A 41 A terminal block, built 500,000 times a year, needs one conductor between its two wires that survives 720 A for a second and adds at most 0.25 mΩ. With x across the block, z up and y from its open side (room y 0 to 6.85), wires up to 4.1 mm thick arrive on y = 3.7 through throats 4.6 wide: one has its outer side at x 17.7, z 26 and runs down and inward 15° from upright, the other at x -37.8, z 17.3, running inward 30° below level, and at each a two-legged spring presses it outward with up to 17 N and reacts on this same part. Two jumper blades, 0.8 x 2.6 mm, come down at x -3.35 and 2.15, sprung apart with 22 N, and a lever's toe slides on top from (-21, 25.9) to just past a crest at (-28, 26.7).

Resistance and the one-second current call for copper, and a single stamped piece avoids joints. Strip 1.2 thick and 6.5 wide gives 7.8 mm² between the clamps. Each end has a window of 9.65 x 4.6 mm with a drawn collar ironed to 0.75, which keeps about 6 mm² beside it: 120 A/mm² at 720 A. Some 59 mm at that section is 0.17 mΩ.

The spring stands inside the window, so its rear leg pushes on one wall and the wire on the other. The contact walls lean 12° to lie nearly along the wires, and run on as aprons to 7.8 and 5.5 mm, because the spring's edge moves down with thicker wires. Both collars taper and stand on one side, so the punches come free.

The jumper hole, 6.4 x 3.0, has square ends for the blades. A flange 8 mm long, turned down behind it, would restore the section to 6.3 mm², but with its ends joined to the flat strip beside them it would tear. Notches at its ends would free it, but then current could enter it only through the 0.8 mm of strip past each end of the hole. So the back edge runs on flat. That leaves 3.5 x 1.2 = 4.2 mm² beside the hole, 171 A/mm² at 720 A, but only over 6.4 mm: the extra 12 W or so flow off into the strip on both sides, and after one second the spot is some 30 K hotter than that strip, which itself warms by about 45 K. The resistance rises by 0.01 to 0.18 mΩ. The one-second test is still to be run on the flat bar. The bar rises 20° and then drops 45°, which makes the crest for the toe. Tin protects the contact faces.

CAD program (FreeCAD, mm):

```python
"""Current bar."""

import math

import FreeCAD as App
import Part
from FreeCAD import Vector

FLOOR = 6.85  # inside of the back wall
MID = 3.7  # middle plane of both clamps
PLAY = 0.1
BAR_T, BAR_W, BAR_TOP, BAR_END = 1.2, 6.6, 25.9, 19.3
BAR_RUN = [(43.5, -20, 6.9), (0.65, 65, 1), (14.25, 0, 0)]  # the lever's toe climbs the first bend and passes the crest of the second
BAR_BACK = FLOOR - PLAY
BAR_STEP = [(3.9, 23), (3.9, 28), (-32.4, 28), (-27.4, 23)]  # the front edge steps back between the clamps
WINDOW_FROM, WINDOW_L, WINDOW_W, WINDOW_R = 2, 9.65, 4.6, 0.5  # passes gauge A5 of IEC 60947-1 and stranded 10 mm2
COLLAR_T, COLLAR_H, COLLAR_R = 0.75, 3.6, 0.5  # ironed from the window's metal and some stock; 6 mm2 stay beside the window
COLLAR_LEAN = 23  # of the rear wall, so that both collars draw one way
CONTACT_H, CONTACT_LEAN = 4.3, 12  # the contact wall lies along the wire
APRONS, APRON_W = (7.8, 5.5), WINDOW_W - 2 * WINDOW_R  # and runs on further than each clamping edge swings
JUMPER_X = -0.6  # midway between the two jumper blades
JUMPER_PITCH, BLADE_T, BLADE_W = 5.5, 0.8, 2.6
JUMPER_HOLE = (JUMPER_PITCH + BLADE_T + PLAY, BLADE_W + 4 * PLAY, 0.2)  # 4.2 mm2 stay beside it


def at(x, z, heading=0, y=0):
    """A place in the side view, its X axis turned up by heading."""
    return App.Placement(Vector(x, y, z), App.Rotation(Vector(0, 1, 0), -heading))


def follow(place, run, t):
    """Where the middle of a strip of thickness t arrives after a run."""
    for length, turn, r in run:
        arm = math.copysign(r + t / 2, turn)
        place = place * at(length, arm, turn) * at(0, -arm)
    return place


def strip(place, run, t, width):
    """The straight and bent pieces of a strip, one after the other."""
    pieces = []
    for length, turn, r in run:
        if length:
            piece = Part.makeBox(length, width, t, Vector(0, -width / 2, -t / 2))
            pieces.append(piece.transformed(place.toMatrix()))
        if turn:
            corners = [(-width / 2, -t / 2), (width / 2, -t / 2), (width / 2, t / 2), (-width / 2, t / 2)]
            points = [Vector(length, y, z) for y, z in corners]
            section = Part.Face(Part.makePolygon(points + points[:1]))
            centre = Vector(length, 0, math.copysign(r + t / 2, turn))
            piece = section.revolve(centre, Vector(0, math.copysign(1, -turn), 0), abs(turn))
            pieces.append(piece.transformed(place.toMatrix()))
        place = follow(place, [(length, turn, r)], t)
    return pieces


BAR_START = at(BAR_END, BAR_TOP - BAR_T / 2, 180, MID)
BAR_FINISH = follow(BAR_START, BAR_RUN, BAR_T) * App.Placement(Vector(), App.Rotation(Vector(0, 0, 1), 180))
WINDOWS = [
    end * App.Placement(Vector(WINDOW_FROM, 0, -BAR_T / 2), App.Rotation(Vector(1, 0, 0), 180))
    for end in (BAR_START, BAR_FINISH)
]  # on the contact walls, X inward


def collar(wall, top, below=0):
    """A clamp's window, larger all round by wall, from top down to its sloping rim and so much below."""
    front, rear = math.tan(math.radians(CONTACT_LEAN)), math.tan(math.radians(COLLAR_LEAN))
    start = -wall / math.cos(math.radians(CONTACT_LEAN))
    end = WINDOW_L + wall / math.cos(math.radians(COLLAR_LEAN))
    half = WINDOW_W / 2 + wall
    points = [Vector(start - front * z, -half, z) for z in (top, -CONTACT_H - below)]
    points += [Vector(end + rear * z, -half, z) for z in (-COLLAR_H - below, top)]
    solid = Part.Face(Part.makePolygon(points + points[:1])).extrude(Vector(0, 2 * half, 0))
    corners = [e for e in solid.Edges if abs(e.tangentAt(e.FirstParameter).z) > 0.7]
    return solid.makeFillet(WINDOW_R + wall, corners)


def window():
    """The inside of a collar, with its rounded mouth."""
    margin = COLLAR_R + PLAY
    above = Part.makeBox(
        WINDOW_L + 2 * margin, WINDOW_W + 2 * margin, BAR_T, Vector(-margin, -WINDOW_W / 2 - margin, 0)
    )
    solid = collar(0, 0, max(APRONS) - CONTACT_H).fuse(above).removeSplitter()
    ring = [f for f in solid.Faces if len(f.Wires) == 2][0]
    mouth = [w for w in ring.Wires if not w.isSame(ring.OuterWire)][0]
    return solid.makeFillet(COLLAR_R, mouth.Edges)


first, *others = strip(at(0, 0, 0, BAR_BACK - BAR_W / 2 - MID) * BAR_START, BAR_RUN, BAR_T, BAR_W)
bar = first.multiFuse(others).removeSplitter()

bar = bar.multiFuse([collar(COLLAR_T, -BAR_T / 2).transformed(place.toMatrix()) for place in WINDOWS]).removeSplitter()
for place in WINDOWS:
    bar = bar.cut(window().transformed(place.toMatrix()))
for place, length in zip(WINDOWS, APRONS):
    apron = place * at(0, 0, CONTACT_LEAN - 90) * at(COLLAR_H, -COLLAR_T / 2)
    bar = bar.multiFuse(strip(apron, [(length - COLLAR_H, 0, 0)], COLLAR_T, APRON_W)).removeSplitter()

points = [Vector(x, 0, z) for x, z in BAR_STEP]
step = Part.Face(Part.makePolygon(points + points[:1])).extrude(Vector(0, BAR_BACK - BAR_W + PLAY, 0))
bar = bar.cut(step)

hole_l, hole_w, hole_r = JUMPER_HOLE
hole = Part.makeBox(hole_l, hole_w, BAR_T, Vector(JUMPER_X - hole_l / 2, MID - hole_w / 2, BAR_TOP - BAR_T))
hole = hole.makeFillet(hole_r, [e for e in hole.Edges if e.BoundBox.ZLength > BAR_T / 2])
bar = bar.cut(hole)

result = bar.removeSplitter()
Part.show(result)
```
